The tailplane of our model aircraft can be taken off for transport. Two M3 × 16 button screws, put in from below through the foam boom, pull it down. Foam would crush under them, so we need a hard seat inside the boom.

Take the underside of the tailplane's plate as height zero. The screws stand 18 mm apart, fore and aft, and enter brass inserts 4 mm deep in that plate. A fork under the plate slides in from behind round whatever stands there. It is 2.5 mm deep, with a slot 7 mm wide.

The boom is moulded in two halves that close round the seat. It leaves room 32 mm long and 20 mm wide, down to 15 mm below zero. The screw heads are 5.7 mm across.

Air can lift the tailplane with 20 N. We make 5,000 aircraft a year.

The screws' clamping force must go through something hard, and the tail's lift must spread into foam. One ABS moulding does both.

Two posts, 18 mm apart, reach 12.4 mm up from the seat's underside to the tailplane's plate. The screws press the plate on the posts, not on the foam. This height leaves 3.6 mm of each 16 mm screw in its 4 mm insert. The posts are 7 mm across at the foot, to suit the fork, and 6.6 mm at the top for draft.

At their foot a flange of 28 × 14 × 2 mm is trapped between the boom's halves. Lift pulls it up against about 300 mm² of foam: 20 N gives 0.07 MPa. The screw heads bear on its underside. The holes widen upward from 3.4 to 3.7 mm, so they leave the mould easily and clear the screws. A 0.5 mm fillet at each post's root keeps the corner from cracking.

The model, in build123d:

```python
"""Tail seat. Trapped in the boom: two posts that the tailplane's screws draw against the tail plate.

Z points up and is 0 on the seat's underside, 12.4 mm below the underside of the tailplane's plate.
TAIL_Z and TAIL_SEAT_Z are heights above the aircraft's wheel's lowest point; TAIL_SCREW_X is measured from its nose.
"""

from build123d import *

DRAFT = 1
ROOT_R = 0.5  # inside corners of the injection mouldings
UP = (Align.CENTER, Align.CENTER, Align.MIN)
TAIL_Z = 70.5
TAIL_HALF_T = 5.7
TAIL_SCREW_X, TAIL_SEAT_Z, TAIL_POST_D = (937, 955), 52.4, 7
TAIL_SEAT = (TAIL_SCREW_X[1] - TAIL_SCREW_X[0] + 10, 14, 2)  # its flange


def middle(pair):
    return (pair[0] + pair[1]) / 2


def span(pair):
    return pair[1] - pair[0]


def level(part, z):
    """The edges that lie flat at a height."""
    return [edge for edge in part.edges() if abs((edge @ 0).Z - z) + abs((edge @ 0.5).Z - z) < 0.001]


def roots(part, z):
    """The circles where bosses stand on a face."""
    return [edge for edge in level(part, z) if edge.is_closed]


TAIL_PLATE_AT = Vector(middle(TAIL_SCREW_X), 0, TAIL_Z - TAIL_HALF_T)

high = TAIL_PLATE_AT.Z - TAIL_SEAT_Z
with BuildPart() as seat:
    with BuildSketch():
        RectangleRounded(*TAIL_SEAT[:2], 3)
    extrude(amount=TAIL_SEAT[2], taper=DRAFT)
    with GridLocations(span(TAIL_SCREW_X), 0, 2, 1):
        Cone(TAIL_POST_D / 2, TAIL_POST_D / 2 - 0.2, high, align=UP)
        fillet(roots(seat, TAIL_SEAT[2]), ROOT_R)
        Cone(1.7, 1.85, high, align=UP, mode=Mode.SUBTRACT)

result = seat.part
```
